The middle ring of a hoist handle's casing carries the operator's panel and surrounds the electronics; it takes knocks and gloved thumbs, but none of the hoisted load. From the handle's axis (x toward the operator's panel) and the lower joint, it meets a lower shell at 0 and an upper shell at 50 mm height, both with edges from x = −52 to 64 mm and 108 mm wide. Four M3 screws run through from shell to shell at x = 50, y = ±40 and x = −32, y = ±36 mm. The panel holds a display with a 25.4 × 13.4 mm face in the middle at 25 mm height, two 12 mm push buttons with 14 mm rims at y = ±24 beside it, and two 3 mm lamps at y = ±20 and 40 mm height. Inside lies a board 80 mm wide, from x = −14 to 46 mm, its two front corners chamfered by 8 mm; 200 bands a year.

At 200 a year a mould would not pay for itself, so the band is sintered from PA12 powder, smoothed and painted. The process also allows inner posts and a bulging outside in one piece without draft.

The wall is 3 mm. The band stands 2 mm proud of both shells and tapers back to their edges over 5 mm, so it meets the knocks first.

The panel has to be flat under the buttons' rims, which reach 31 mm from the middle. Front corners of 24 mm radius on a 112 mm width leave it flat to 32 mm. The rear corners are rounded to 50 mm.

Four webs, 9 mm wide, run the full height and join the wall. Their 3.6 mm holes guide the long screws and leave the board free. The openings are a 26 × 14 mm window, 12.2 mm for the buttons and 3.1 mm for the lamps.

The model, in CadQuery:

```python
"""Handle band; z = 0 lies 2 mm below the lower joint."""

import math

import cadquery as cq

CLEAR = {2: 2.4, 3: 3.4, 4: 4.5, 5: 5.5, 6: 6.6, 8: 9, 10: 11, 12: 13.5, 16: 18}
SHELL_WALL = 3
BAND_FROM = 2
BAND_TO = 52
BAND = (-54, 66, 112, 50, 24)  # rear, front, width, rear and front corners
POSTS = [(x, s * y) for x, y in ((50, 40), (-32, 36)) for s in (1, -1)]
PANEL_Z, WINDOW, BUTTON_Y, BUTTON_D, LAMP_Y, LAMP_Z = 27, (26, 14), 24, 12, 20, 42


def shell_section(section, z, inset=0):
    rear, front, width, rear_r, front_r = section
    outline = (
        cq.Sketch()
        .push([((rear + front) / 2, 0)])
        .rect(front - rear - 2 * inset, width - 2 * inset)
        .reset()
        .vertices("<X")
        .fillet(rear_r - inset)
        .reset()
        .vertices(">X")
        .fillet(front_r - inset)
        .reset()
    )
    return outline.moved(cq.Location((0, 0, z)))


def shell_body(rows, inset=0):
    sections = [shell_section(section, z, inset + extra) for section, z, extra in rows]
    return cq.Workplane("XY").placeSketch(*sections).loft(ruled=True)


def post_webs(z, height):
    webs = cq.Workplane("XY", origin=(0, 0, z))
    for x, y in POSTS:
        length = 0.4 * math.hypot(x, y) + 9
        angle = math.degrees(math.atan2(y, x))
        webs = webs.union(
            cq.Workplane("XY", origin=(1.2 * x, 1.2 * y, z))
            .slot2D(length, 9, angle)
            .extrude(height)
        )
    return webs


rows = [(BAND, BAND_FROM, 2), (BAND, BAND_FROM + 5, 0), (BAND, BAND_TO - 5, 0), (BAND, BAND_TO, 2)]
band = (
    shell_body(rows)
    .cut(shell_body(rows, SHELL_WALL))
    .union(post_webs(BAND_FROM, BAND_TO - BAND_FROM))
    .intersect(shell_body(rows))
)

post_bores = (
    cq.Workplane("XY", origin=(0, 0, BAND_FROM))
    .pushPoints(POSTS)
    .circle((CLEAR[3] + 0.2) / 2)
    .extrude(BAND_TO - BAND_FROM)
)

panel = cq.Workplane("YZ", origin=(BAND[1], 0, 0))
window = panel.center(0, PANEL_Z).rect(*WINDOW).extrude(-SHELL_WALL)

panel = cq.Workplane("YZ", origin=(BAND[1], 0, 0))
buttons = (
    panel.pushPoints([(s * BUTTON_Y, PANEL_Z) for s in (1, -1)])
    .circle((BUTTON_D + 0.2) / 2)
    .extrude(-SHELL_WALL)
)

panel = cq.Workplane("YZ", origin=(BAND[1], 0, 0))
lamps = (
    panel.pushPoints([(s * LAMP_Y, LAMP_Z) for s in (1, -1)])
    .circle(3.1 / 2)
    .extrude(-SHELL_WALL)
)

result = band.cut(post_bores).cut(window).cut(buttons).cut(lamps)
```
